To keep two gripper jaws in step, each carries a toothed bar that drives a common pinion of module 0.5, 14 teeth, 20° and profile shift 0.3, with up to 35 N at the teeth over 7 mm of travel. Taking the jaw's 2.5 mm locating pin as datum, the pinion's axis lies 6.6 mm to one side and passes the pin by 3.5 mm each way; its teeth stand from 1.48 to 4.88 mm above the jaw's seat face, from which the pin rises 4.3 mm, and M2 countersunk screws with 3 mm heads go in 4.2 mm either side of the pin. The bar moves in a greased pocket 22 mm long with corners of 2.2 mm radius, whose floor is 4.93 mm above the seat and whose wall is 3.4 mm behind the pin; 2,000 a year are wanted.

With 7 mm of travel in a 22 mm pocket the bar can be at most 15 mm long. It is 14 mm, with nine tooth gaps, enough to keep the pinion in mesh at both ends.

A thickness of 4.5 mm clears the pocket floor by 0.4 mm and gives 3 mm of mesh. The tooth stress is then about 35 / (3 × 0.5 × 0.3) = 78 MPa. Wear matters more than strength, so the material is 16MnCr5, milled from square bar, with the teeth cut and case-hardened. The seat face is ground afterwards, since hardening can warp it.

The pin's hole is 2.52 mm and places the bar; the two countersunk screws clamp it and keep it from turning, with their heads flush. The tooth gaps are cut 0.015 mm wider than half the pitch for running play, and tip and root each clear the pinion by 0.125 mm.

The part in CadQuery (millimetres):

```python
"""Rack. Y rises from the jaw's seat face, and the teeth point to -Z, toward the pinion, whose axis is at Z = -6.
Z = 0 is the middle of the jaw's lane; the pin's hole, the brief's datum, is at Z = 0.6."""

import math
import cadquery as cq

LANE_Z = 6
CLEARANCE = {2: 2.2, 2.5: 2.7}  # ISO 273, fine
MOUTH = 0.4  # a hole's chamfer, on the diameter
PIN_D = 2.5
PIN_FIT = 0.02  # the rack's hole is so much wider than the pin
PIN_SLIP = round(PIN_D + PIN_FIT, 2)
RACK_SCREW = (2, 8, 3, 0.6)  # JCIS 10-70 countersunk head
COUNTERSINK = 3.2
MODULE, TEETH, SHIFT, PRESSURE_ANGLE, BACKLASH = 0.5, 14, 0.3, 20, 0.015  # the backlash comes off pinion and rack alike: 0.03 a mesh
PITCH_RADIUS = MODULE * TEETH / 2
RACK_LENGTH, RACK_THICKNESS, RACK_GAPS, RACK_CORNER = 14, 4.5, 9, 0.8
RACK_LINE = PITCH_RADIUS + SHIFT * MODULE - LANE_Z  # from the middle of the lane
RACK_TIP, RACK_BACK = RACK_LINE - MODULE, 3.4  # the pin places the rack, clear of the pocket's wall
RACK_SCREW_X = 4.2
RACK_HOLE_Z = 0.6


def rack_outline():
    end = RACK_LENGTH / 2
    return (
        cq.Workplane("XZ")
        .moveTo(-end, RACK_TIP)
        .lineTo(end, RACK_TIP)
        .lineTo(end, RACK_BACK - RACK_CORNER)
        .lineTo(end - RACK_CORNER, RACK_BACK)
        .lineTo(-end + RACK_CORNER, RACK_BACK)
        .lineTo(-end, RACK_BACK - RACK_CORNER)
        .close()
    )


flank = math.tan(math.radians(PRESSURE_ANGLE))
half_gap = math.pi * MODULE / 4 + BACKLASH / 2
at_tip, at_root, root = half_gap + MODULE * flank, half_gap - 1.25 * MODULE * flank, RACK_LINE + 1.25 * MODULE
gap = (
    cq.Workplane("XZ")
    .polyline([(-at_tip, RACK_TIP), (at_tip, RACK_TIP), (at_root, root), (-at_root, root)])
    .close()
    .extrude(-RACK_THICKNESS)
)

rack = rack_outline().extrude(-RACK_THICKNESS)
for i in range(RACK_GAPS):
    rack = rack.cut(gap.translate(((i - (RACK_GAPS - 1) / 2) * math.pi * MODULE, 0, 0)))
rack = (
    rack.copyWorkplane(cq.Workplane("ZX", origin=(0, RACK_THICKNESS, 0)))
    .pushPoints([(RACK_HOLE_Z, k * RACK_SCREW_X) for k in (1, -1)])
    .cskHole(CLEARANCE[RACK_SCREW[0]], COUNTERSINK, 90)
)
rack = (
    rack.copyWorkplane(cq.Workplane("XZ"))
    .pushPoints([(0, RACK_HOLE_Z)])
    .cskHole(PIN_SLIP, PIN_D + MOUTH, 90)
)

result = rack
```
